A plasma cleaner's pump line has three identical ports: one on the chamber's rear plate, and an inlet and an outlet on the isolation valve. Design the port tube.

At its root it meets a flat 6061 face with a seat 26 mm across and 1 mm deep, round a 22 mm hole. Its other end is a KF25 flange to ISO 2861, with the sealing face 60 mm from that flat face. A hinged clamp grips the flange. The clamp's bore is 31 mm, and it reaches 6 mm behind the sealing face.

The valve's own seat is 20 mm wide, and the tube must not be narrower. Outside is the atmosphere, inside 0.05 mbar. The joint at the root must be leak-tight and leave no crevice on the vacuum side.

Quantity: 450 a year, three to a machine.

The two ends ask for different walls. At the flange the tube has to pass inside the clamp; at the root it needs enough metal for a sound weld. So the stub is turned from thick-walled 6061 tube with a straight 24 mm bore, wider than the valve's seat.

The KF25 flange is 40 mm across, with a 26.2 mm recess and a 15 degree back. Behind it the neck is 28 mm, a 2 mm wall. The atmosphere loads that wall with only 0.101 x 14/2 = 0.7 MPa. From 18 mm behind the sealing face, well clear of the clamp, the tube widens to 32 mm.

The root is bevelled at 45 degrees down to a spigot 25.9 mm across and 1 mm long. The spigot centres the stub in its seat, then melts with the first weld pass. The weld thus goes right through to the bore and leaves no crevice to hold gas.

CAD program (OpenSCAD, mm):

```openscad
// Pump stub.

$fn = 96;

KF = [40, 26.2, 28, 24];  // ISO 2861, size 25: outside, recess, neck, bore
KF_RIM = 3;
KF_RECESS = 2.5;
KF_SLOPE = tan(15);
STUB_L = 60;
STUB_NECK = 18;
STUB_COLLAR = 2;
SPIGOT = 1;
SPIGOT_PLAY = 0.1;
STUB_SEAT = KF[3] + 2 * SPIGOT;

outside = KF[0] / 2;
recess = KF[1] / 2;
neck = KF[2] / 2;
bore = KF[3] / 2;
collar = neck + STUB_COLLAR;
spigot = (STUB_SEAT - SPIGOT_PLAY) / 2;

// The outline of a KF flange from its bore to its neck; the sealing face is at height 0.
kf_flange = [
    [bore, KF_RECESS],
    [recess, KF_RECESS],
    [recess, 0],
    [outside, 0],
    [outside, KF_RIM],
    [neck, KF_RIM + (outside - neck) * KF_SLOPE]
];

outline = concat(kf_flange, [
    [neck, STUB_NECK],
    [collar, STUB_NECK + 2 * STUB_COLLAR],
    [collar, STUB_L - (collar - spigot)],
    [spigot, STUB_L],
    [spigot, STUB_L + SPIGOT],
    [bore, STUB_L + SPIGOT]
]);

module stub() {
    rotate_extrude()
        polygon([for (p = outline) [p[0], STUB_L - p[1]]]);
}

stub();
```
